The crawler hangs from a folding bail, and on the right this piece brings the lift from the bail's pin into a 20 mm plastic side plate. Datum: the pin's axis, x aft, z up.

It lies on the plate's inner face. The plate's top edge is at z −34, rounded 5 mm. Six M8 bolts pass through sleeves in the plate at x −55, 32 and 119, z −144 and −99. The pin has a 15.9 mm spigot and a 20 mm shoulder outside; a 30 mm cross rod butts against the inside. The bail's foot swings just outboard of the plate's inner face and needs a hard stop at z −30, from x −73 when upright to x 81 when folded. A float begins 5.5 mm inboard of the plate, and 11.5 mm where it is relieved for the bolts' heads.

Load: 4.2 kN straight up at the pin, and 3.2 kN inward that goes on into the cross rod. Sea water to 3,000 m. Five a year.

The stop height leaves 4 mm above the plate's edge, and the float allows little more inboard. So the strap is 4 mm sheet throughout. Titanium grade 2 needs no coating in sea water. It is cut by laser, and two tabs are bent warm over the plate's edge to form the stops, with a 5 mm inside radius that follows the rounding.

Between the tabs a lug 56 mm wide rises to the pin. Slots 6 mm wide on each side free it from the bends. Its 16 mm hole is reamed. The pin bears with 4,200 / (16 × 4) = 66 MPa, and the section beside the hole sees 4,200 / (40 × 4) = 26 MPa, against a yield of 275.

The bolts' centre lies 32 mm aft of the pin, so the forward ones work hardest, at about 1.05 kN each. That is 33 MPa of bearing in the sheet.

The part in CadQuery (millimetres):

```python
"""Right load strap.

x runs aft and y up, with the pin's axis at (30, 699). In the result z runs inboard from the side plate's inner face.
"""

import cadquery as cq

LEFT, RIGHT = -1, 1
SIDES = {LEFT: "left", RIGHT: "right"}
CLEAR = {3: 3.4, 4: 4.5, 5: 5.5, 6: 6.6, 8: 9, 10: 11}
SHEET = 20
EDGE_R = 5
TOP = 665
STRAP_T, STRAP_X, STRAP_BOTTOM, STRAP_LUG_R = 4, (-49, 173), 535, 28
STRAP_BOLTS = [(x, z) for x in (-25, 62, 149) for z in (555, 600)]  # through sleeves in the side plate and a backing plate
LEG_W = 60
PIVOT = (30, TOP + STRAP_T + LEG_W / 2)
PIN_SPIGOT = (16, 12)
STRAP_RELIEF = 6


def make_left_load_strap():
    """Lies on the side plate's inner face, with two tabs bent warm over its top edge."""
    (x0, x1), x, reach = STRAP_X, PIVOT[0], STRAP_LUG_R + STRAP_RELIEF
    bend_at = TOP - EDGE_R
    strap = (
        cq.Workplane("XY", origin=(x0, STRAP_BOTTOM, -STRAP_T))
        .box(x1 - x0, bend_at - STRAP_BOTTOM, STRAP_T, centered=False)
        .edges("|Z")
        .edges("<Y")
        .fillet(10)
    )
    lug = (
        cq.Workplane("XY")
        .center(x, (PIVOT[1] + bend_at) / 2)
        .slot2D(PIVOT[1] - bend_at + 2 * STRAP_LUG_R, 2 * STRAP_LUG_R, 90)
        .extrude(-STRAP_T)
    )
    reliefs = (
        cq.Workplane("XY")
        .pushPoints([(x + s * (reach - STRAP_RELIEF / 2), bend_at) for s in SIDES])
        .slot2D(14, STRAP_RELIEF, 90)
        .extrude(-STRAP_T)
    )
    pin_hole = cq.Workplane("XY").pushPoints([PIVOT]).circle(PIN_SPIGOT[0] / 2).extrude(-STRAP_T)
    bolt_holes = cq.Workplane("XY").pushPoints(STRAP_BOLTS).circle(CLEAR[8] / 2).extrude(-STRAP_T)
    strap = strap.union(lug).cut(reliefs).cut(pin_hole).cut(bolt_holes)

    for start, end in ((x0, x - reach), (x + reach, x1)):
        tab = (
            cq.Workplane("YZ", origin=(start, 0, 0))
            .moveTo(bend_at - 1, 0)
            .lineTo(bend_at, 0)
            .tangentArcPoint((TOP, EDGE_R), relative=False)
            .lineTo(TOP, SHEET)
            .lineTo(TOP + STRAP_T, SHEET)
            .lineTo(TOP + STRAP_T, EDGE_R)
            .tangentArcPoint((bend_at, -STRAP_T), relative=False)
            .lineTo(bend_at - 1, -STRAP_T)
            .close()
            .extrude(end - start)
        )
        strap = strap.union(tab)
    return strap


result = make_left_load_strap().mirror("XY")
```
